- Eight hard-drive trays stand on this shelf, inside a sheet-steel cage in a server.
- Datum: middle of the row, underside of the chassis floor, front panel's face; x right, y back, z up, in mm.
- Trays: 27.1 wide at 28.5 pitch, undersides at z = 28.9, sliding along y. Up to 1 kg each, 80 N in all.
- Cage walls: inner faces at x = ±113.5, with 3.2 mm countersunk rivets at y = 35 and 145, z = 19.5.
- Backplane: front face at y = 166; three lower M3 screws at x = 0 and ±104, z = 18.
- Keep clear: the cage's feet and rivets below z = 5, and the front panel's flanges up to y = 15.
- Indoors, dry; 4,000 needed each year.

The shelf has to carry 80 N across 227 mm and keep eight trays apart. It is a shallow table of 1 mm galvanised steel, punched and folded, with its top at z = 28.7, 0.2 mm under the trays.

Lips lanced upward between the trays, 1 mm thick and 3.5 mm high, guide them with 0.2 mm each side.

The sides fold down against the cage walls and take the four rivets. They end at z = 12, well above the cage's feet.

The rear edge also folds down to z = 12. It holds the backplane's three screws in drawn, tapped collars, and it is one of the shelf's two beams. The spread load gives 80 x 227 / 8 = 2.3 Nm at mid-span. A strip 1 mm thick and 16.7 mm deep would carry all of it at about 50 MPa.

The front edge, at y = 16, folds down to z = 12 too, as wide as the rear fold. Left flat, it would be too limp. The trays' weight is centred about midway from front to back, so some 40 N bears on the front half of the sheet, 75 mm deep and 1 mm thick (I = 75 x 1³ / 12 = 6.25 mm⁴). With its ends held stiffly by the sides, that would sag 40 x 227³ / (384 x 210,000 x 6.25) = 0.9 mm at mid-span, and five times as much if they gave; the lances' openings would weaken it further. The trays have only 0.2 mm under them. The fold is 16.7 mm deep (I = 1 x 16.7³ / 12 = 388 mm⁴), and even with ends that give it sags only 5 x 40 x 227³ / (384 x 210,000 x 388) = 0.07 mm. It stays 1 mm clear of the front panel's flanges. The sides and the top's corners start at y = 19.5, 3.5 mm from the fold's face as at the rear, or the sheet would tear where the bends meet.

CAD program (CadQuery, mm):

```python
"""Cage shelf. Here x = 0 is the middle of the chassis; the middle of the row is at x = -95."""

from math import radians, cos, sin
import cadquery as cq

T, R = 1, 1  # sheet and inside bend radius
M = T / 2
CAGE_X, CAGE_Z, CAGE_Y, TRAY_PITCH = -95, 81, (16, 166), 28.5
CAGE_W, CAGE_H = 8 * TRAY_PITCH - T, 104.6
TRAY_X = [CAGE_X + TRAY_PITCH * (i - 3.5) for i in range(8)]
BACKPLANE_SCREWS = [(CAGE_X + dx, 18) for dx in (-104, 0, 104)]
RIVETS = [(y, 19.5) for y in (35, 145)]
LANCES = [(x + TRAY_PITCH / 2, y) for x in TRAY_X[:7] for y in (52, 126)]
LANCE_LONG, LANCE_WIDE = 44, 4  # length of the lip, width of the opening

bottom, top = 12, CAGE_Z - CAGE_H / 2
height = top - bottom
fold_width = CAGE_W - T - 8
fold_depth = CAGE_Y[1] - CAGE_Y[0]
depth = fold_depth - 2 * (M + 3)  # the sides stop short of the front and back bends

# top sheet with its two sides folded down
base = cq.Workplane("XY", origin=(CAGE_X, sum(CAGE_Y) / 2, bottom))
low = (True, True, False)
shelf = (
    base.box(CAGE_W, depth, height, centered=low)
    .edges("|Y and >Z").fillet(R + T)
    .cut(
        base.box(CAGE_W - 2 * T, depth, height - T, centered=low)
        .edges("|Y and >Z").fillet(R)
    )
)

# front and back folded down
folds = (
    base.box(fold_width, fold_depth, height, centered=low)
    .edges("|X and >Z").fillet(R + T)
    .cut(
        base.box(fold_width, fold_depth - 2 * T, height - T, centered=low)
        .edges("|X and >Z").fillet(R)
    )
)
shelf = shelf.union(folds)

# lances: openings with a lip bent up along one side
shelf = shelf.cut(
    cq.Workplane("XY", origin=(0, 0, top - T))
    .pushPoints([(x + (M - LANCE_WIDE) / 2, y) for x, y in LANCES])
    .rect(LANCE_WIDE + M, LANCE_LONG)
    .extrude(T)
)
lip = (
    cq.Workplane("XZ")
    .moveTo(M, -T)
    .threePointArc((M - T * cos(radians(45)), -T * sin(radians(45))), (-M, 0))
    .lineTo(-M, LANCE_WIDE - M)
    .lineTo(M, LANCE_WIDE - M)
    .close()
    .extrude(LANCE_LONG / 2, both=True)
)
for x, y in LANCES:
    shelf = shelf.union(lip.translate((x, y, top)))

# rivet holes through both sides
shelf = shelf.cut(
    cq.Workplane("YZ", origin=(CAGE_X, 0, 0))
    .pushPoints(RIVETS)
    .circle(3.3 / 2)
    .extrude(CAGE_W, both=True)
)

# Drawn collars, tapped M3: four pitches of thread in 1 mm sheet.
shelf = shelf.union(
    cq.Workplane("XZ", origin=(0, CAGE_Y[1] - T, 0))
    .pushPoints(BACKPLANE_SCREWS)
    .circle((3 + T) / 2)
    .extrude(1.1)
)
shelf = shelf.cut(
    cq.Workplane("XZ", origin=(0, CAGE_Y[1], 0))
    .pushPoints(BACKPLANE_SCREWS)
    .circle(3 / 2)
    .extrude(T + 1.1)
)

result = shelf
```
